A current transformer with a soft rubber body needs its ratings where a fitter can read them: ratio, accuracy, burden, insulation level, serial number, and a warning never to leave the secondary open.

The tag hangs on a jump ring of 0.7 mm wire with an 11.3 mm inside diameter. The ring also passes round a cable-tie strap 4.8 x 1.3 mm and carries a second, smaller tag. The tag hangs along the transformer's end face, 165 mm long and 40 mm high, and should not stand far beyond it. It carries only its own weight and the odd tug.

Switchboards are damp, dusty and sometimes oily, at -25 to +50 C, and the text must last as long as the unit. 2,000 a year, each with its own serial number.

Every tag carries a different serial number, so it is a flat plate, cut from sheet and then printed. Polycarbonate 0.8 mm thick is stiff enough to stay flat, and tough enough not to crack at the hole in the cold.

At 64 x 20 mm it has room for a few lines of text, and is well under the length and height of the end face that it lies along.

The 3 mm hole passes the 0.7 mm ring freely. It is in one corner, 5 mm from both edges, which leaves 3.5 mm of plastic round it against a tug, and still fits the ring together with the strap. The outer corners are rounded to 3 mm so that they don't catch on sleeves and cables.

CAD program (OpenSCAD, mm):

```openscad
// Rating tag.

$fn = 96;

RATING_TAG = [64, 20, 0.8];
TAG_R = 3;
TAG_HOLE = 3;
TAG_EDGE = 5;

eps = 0.01;

// The hole is at the origin.
module tag(length, width, thickness) {
    difference() {
        linear_extrude(thickness)
            translate([length / 2 - TAG_EDGE, TAG_EDGE - width / 2])
                offset(r = TAG_R)
                    square([length - 2 * TAG_R, width - 2 * TAG_R], center = true);
        translate([0, 0, -eps])
            cylinder(d = TAG_HOLE, h = thickness + 2 * eps);
    }
}

tag(RATING_TAG[0], RATING_TAG[1], RATING_TAG[2]);
```
